Wire of 0.15 mm is wound on a four-tooth steel core, 6 mm high, and needs insulation from it at both ends and along the slots; 400,000 pieces a year cover one for each end. The core's yoke has a radius of 7.6 mm, its teeth are 3.6 mm wide, and their shoes start at a radius of 12.7 mm; both end faces have 1.4 mm recesses, at least 0.25 mm deep, at a radius of 9.5 mm and at 0°, 90° and 180°. At one end, three 1 mm terminal pins stand at a radius of 13.1 mm and the same angles, and hold a circuit board whose near face lies 3 mm from the core. The coils build up 2 mm, and a magnet turns at a radius of 15 mm. The core sits on the shoulder of a tube, which is up to 12.6 mm across in the 3 mm between core and board.

One shape can serve both ends if it carries the pin holes in either case, so a single mould is enough. I use PA6, which moulds well in thin walls.

A 0.8 mm plate covers the core's end. Its 13 mm bore clears the tube by 0.2 mm all round. Liners 0.6 mm thick reach 2.9 mm into the slots, so the two pieces stop 0.2 mm short of each other. They pinch the yoke by 0.08 mm on the diameter and hold the piece while the coils are wound.

Three studs, 1.2 mm across and 0.2 mm high, enter the core's recesses and set the angle, so the pins meet the board's holes.

Horns 2.8 mm high keep the wire from sliding outwards off the teeth. A collar 3 mm high holds it on the inner side and stops the board at the right distance. The pins press into 0.98 mm holes, 1.5 mm deep, in bosses with room round them for wrapping the wire.

CAD program (CadQuery, mm):

```python
"""Insulator. z = 0 lies on the stack; the liners reach into its slots.
Three studs enter the recesses in the core's end face, so the pins stand one way only."""

import math

import cadquery as cq

PRESS = 0.08  # interference on the diameter of a seat in plastic
TEETH = 4
LAMINATIONS = 12
LAMINATION_T = 0.5
STACK_H = LAMINATIONS * LAMINATION_T
STACK_R = 14.5
SHOE_R = 12.7
YOKE_R = 7.6
TOOTH_W = 3.6
PEG_R = 9.5
STUD_D, STUD_H = 1.2, 0.2  # the insulator's studs
LINER_T, PLATE_T, COLLAR_H, HORN_W, HORN_H = 0.6, 0.8, 3, 10, 2.8
PIN_D = 1
PIN_R = 13.1
PIN_GRIP = 1.5
PIN_ANGLES = (0, 90, 180)
PIN_BOSS_D, PIN_BOSS_H = 2.4, 2.1
BOARD_BORE = 13


def polar(r, angle):
    return r * math.cos(math.radians(angle)), r * math.sin(math.radians(angle))


def revolved(*points):
    """The solid that an outline of (radius, z) points sweeps about Z."""
    return cq.Workplane("XZ").polyline(points).close().revolve(360, (0, 0, 0), (0, 1, 0))


def cross(length, width, height):
    """Two bars that cross at the origin."""
    bar = cq.Workplane().rect(length, width).extrude(height)
    return bar.union(cq.Workplane().rect(width, length).extrude(height))


collar = YOKE_R + LINER_T


def plan(height):
    """The insulator's outline, extruded from z = 0."""
    return (
        cq.Workplane()
        .circle(STACK_R - 0.5)
        .circle(SHOE_R - LINER_T)
        .extrude(height)
        .intersect(cross(2 * STACK_R, HORN_W, height))
        .union(cross(2 * SHOE_R, TOOTH_W + 2 * LINER_T, height))
        .union(cq.Workplane().circle(collar).extrude(height))
        .union(cq.Workplane().polarArray(PIN_R, 0, 360, TEETH).circle(PIN_BOSS_D / 2 + 0.1).extrude(height))
        .cut(cq.Workplane().circle(BOARD_BORE / 2).extrude(height))
    )


# they grip the yoke
liner_h = STACK_H / 2 - 0.1
liners = (
    plan(-liner_h)
    .intersect(cq.Workplane().circle(SHOE_R).circle(YOKE_R - PRESS / 2).extrude(-liner_h))
    .cut(cross(2 * STACK_R, TOOTH_W, -liner_h))
    .edges("|Z")
    .filter(lambda e: abs(min(abs(e.Center().x), abs(e.Center().y)) - TOOTH_W / 2) < 0.01)
    .chamfer(0.25)
)

# horns that keep the coils on the teeth
horns = plan(HORN_H).intersect(
    cq.Workplane().circle(SHOE_R - LINER_T + PLATE_T).circle(SHOE_R - LINER_T).extrude(HORN_H)
)

# room to wrap the wire round the pins
gaps = (
    cq.Workplane(origin=(0, 0, PIN_BOSS_H))
    .polarArray(PIN_R, 0, 360, TEETH)
    .rect(2 * PIN_BOSS_D, PIN_BOSS_D + 0.4)
    .extrude(HORN_H)
)

bosses = cq.Workplane().polarArray(PIN_R, 0, 360, TEETH).circle(PIN_BOSS_D / 2).extrude(PIN_BOSS_H)
pin_holes = (
    cq.Workplane(origin=(0, 0, PIN_BOSS_H))
    .pushPoints([polar(PIN_R, angle) for angle in PIN_ANGLES])
    .circle((PIN_D - 0.02) / 2)
    .extrude(-PIN_GRIP)
)
studs = (
    cq.Workplane()
    .pushPoints([polar(PEG_R, angle) for angle in PIN_ANGLES])
    .circle(STUD_D / 2)
    .extrude(-STUD_H)
)

insulator = (
    plan(PLATE_T)
    .union(liners)
    .union(horns)
    .cut(gaps)
    .union(bosses)
    .union(revolved((collar - 0.95, PLATE_T), (collar, PLATE_T), (collar - 0.08, COLLAR_H), (collar - 0.87, COLLAR_H)))
    .cut(pin_holes)
    .union(studs)
)

result = insulator
```
